- One of the two side wheels of a toy Ferris wheel. It carries one end of six bench bars and turns on a fixed axle; the other side wheel is driven.
- Datum: the axle's centre.
- Bars: six, 60° apart, centred 66 mm out. Each ends in a tenon 2.5 × 2.5 mm and 2.5 mm long.
- Axle: a cross of two strips, its corners on a 10.5 mm circle. On the outer side a shoulder, up to 7.6 mm from the centre, stops the wheel endwise.
- Room: up to 90 mm from the centre; the tower is 5.3 mm beyond the outer face.
- Load: six benches with riders, 6.7 g each, shared by both side wheels; 24 rpm; children turning it by hand.
- The benches should stay in view through it.
- Pushed on to all six bars by hand; 10,000 a year.

Each bar puts about 0.03 N on this wheel, so handling and looks decide its shape. A solid disc would hide the benches; six spokes and a band don't.

It is laser-cut from 2.5 mm plywood, which leaves the tenons flush. The bore is 11 mm, giving 0.5 mm of play over the axle's corners.

The spokes are 4.5 mm wide and run out to the bars, so each mortise sits where a spoke meets the band and has wood behind it. The band is 6.8 mm wide and ends 70.5 mm out, which leaves 3.3 mm outside the mortise. Two crush ribs in each mortise grip the tenon.

This side takes no drive, so the hub needs only to bear on the 7.6 mm shoulder. A 10 mm radius does that, and 5 mm blends ease it into the spokes.

The model, in FreeCAD:

```python
"""Rear rim."""

import math

import FreeCAD as App
import Part
from FreeCAD import Vector

SHEET = 2.5  # basswood craft plywood; set to each batch's measured thickness
GRIP = 0.02
SLOT = SHEET - GRIP
RIB_H, RIB_W = 0.12, 0.6
SPOKES, SPOKE_W = 6, 4.5
RIM_R = 70.5
RIM_INNER_R = 63.7
REAR_HUB_R, REAR_BLEND = 10, 5
RIM_BLEND = 1
BAR_R = 66
BORE = 11
BAR_TENON = 2.5


def mortise(width, thickness=SLOT):
    """Corners of the slot for a tab of that width, along y, with a crush rib at each end."""
    side, end = thickness / 2, (width - GRIP) / 2
    half = [(-side, -end), (-RIB_W / 2, -end), (0, RIB_H - end), (RIB_W / 2, -end), (side, -end)]
    return *half, *[(-x, -y) for x, y in half]


def blend_points(radius, blend, centre_r):
    """Start, middle and end of the blend from the spoke along x to the circle of that radius."""
    y = SPOKE_W / 2 + blend
    centre = Vector(math.sqrt(centre_r**2 - y**2), y, 0)
    on_spoke = Vector(centre.x, SPOKE_W / 2, 0)
    on_circle = centre * (radius / centre_r)
    outward = (on_spoke + on_circle) * 0.5 - centre
    outward.normalize()
    return on_spoke, centre + outward * blend, on_circle


def window(hub_r, hub_blend):
    """Opening between the spoke along x and the next one."""
    pitch = 2 * math.pi / SPOKES
    c, s = math.cos(pitch), math.sin(pitch)
    middle = Vector(math.cos(pitch / 2), math.sin(pitch / 2), 0)

    hub = blend_points(hub_r, hub_blend, hub_r + hub_blend)
    band = blend_points(RIM_INNER_R, RIM_BLEND, RIM_INNER_R - RIM_BLEND)
    # the same blends on the next spoke
    hub2, band2 = [
        [Vector(p.x * c + p.y * s, p.x * s - p.y * c, 0) for p in points] for points in (hub, band)
    ]

    curves = [
        Part.LineSegment(hub[0], band[0]),
        Part.Arc(band[0], band[1], band[2]),
        Part.Arc(band[2], middle * RIM_INNER_R, band2[2]),
        Part.Arc(band2[2], band2[1], band2[0]),
        Part.LineSegment(band2[0], hub2[0]),
        Part.Arc(hub2[0], hub2[1], hub2[2]),
        Part.Arc(hub2[2], middle * hub_r, hub[2]),
        Part.Arc(hub[2], hub[1], hub[0]),
    ]
    return Part.Face(Part.Wire([curve.toShape() for curve in curves]))


def rim(hub_r, hub_blend):
    """Band, spokes and hub, with the bore and a mortise for each crossbar."""
    wheel = Part.makeCylinder(RIM_R, SHEET)
    opening = window(hub_r, hub_blend).extrude(Vector(0, 0, SHEET))

    corners = [Vector(BAR_R + x, y, 0) for x, y in mortise(BAR_TENON)]
    slot = Part.Face(Part.makePolygon(corners + corners[:1])).extrude(Vector(0, 0, SHEET))

    cutters = [Part.makeCylinder(BORE / 2, SHEET)]
    for i in range(SPOKES):
        angle = i * 360 / SPOKES
        for shape in (opening, slot):
            cutters.append(shape.rotated(Vector(0, 0, 0), Vector(0, 0, 1), angle))
    return wheel.cut(cutters)


result = rim(REAR_HUB_R, REAR_BLEND)
Part.show(result)
```
